- Links the plug-in joint of a drone's arm to the pod that carries a motor.
- Round tenons of 32.1 mm diameter enter both ends by 40 mm and are bonded. Their shoulders are 312 mm apart.
- Measured from the inner shoulder: two M2.5 screws at 8 mm, facing each other on the horizontal diameter.
- Measured from the outer shoulder: two 2.9 mm screws at 20 mm, 30 degrees either side of the bottom.
- The motor must stand upright relative to the joint.
- Outside diameter at most 37 mm, to stay within the joint's sleeve.
- Load: 54 N upward and 2.3 N m about the vertical, at the rotor's axis, 130 mm beyond the outer shoulder.
- Power and signal wires run inside.
- Outdoors; 600 a year.

A plain drawn tube does this job, so the work is sawing and drilling. It is 34 mm outside with a 0.8 mm wall, in 6061-T6. That leaves 0.3 mm on the diameter for epoxy round the tenons.

At the inner end the moment is 54 N x 442 mm = 23.9 N m. The section modulus is 677 mm³, so the stress is 35 MPa. Strength is ample. Treated as plain tube all the way to the rotor, the arm bends about 2 mm at full thrust.

The inner screw holes, 2.6 mm, lie on the horizontal diameter, where lifting loads cause no bending stress. The outer ones are 3 mm. All four are drilled in one jig, because their angles set the motor upright. Paint protects the outside.

The model, in FreeCAD:

```python
"""Arm tube. The inner shoulder is at z = 0 and the outer one at z = 312; +Y is up on the drone."""

import math

import FreeCAD as App
import Part
from FreeCAD import Vector

CROSS_HOLE = 2.6
TUBE_D, TUBE_WALL, TUBE_L = 34, 0.8, 312
CROSS_SCREW_AT = 8
NECK_SCREW_AT = 20
NECK_SCREW_SPREAD = 30
NECK_HOLE = 3


def tube(diameter, wall, length):
    outer = Part.makeCylinder(diameter / 2, length)
    inner = Part.makeCylinder(diameter / 2 - wall, length)
    return outer.cut(inner)


arm = tube(TUBE_D, TUBE_WALL, TUBE_L)
arm = arm.cut(Part.makeCylinder(CROSS_HOLE / 2, 2 * TUBE_D, Vector(-TUBE_D, 0, CROSS_SCREW_AT), Vector(1, 0, 0)))

# a screw from below clocks and retains each half of the pod
for side in (1, -1):
    angle = math.radians(side * NECK_SCREW_SPREAD)
    outward = Vector(math.sin(angle), -math.cos(angle), 0)
    start = outward * (TUBE_D / 2 - 2 * TUBE_WALL) + Vector(0, 0, TUBE_L - NECK_SCREW_AT)
    arm = arm.cut(Part.makeCylinder(NECK_HOLE / 2, 4 * TUBE_WALL, start, outward))

result = arm
Part.show(result)
```
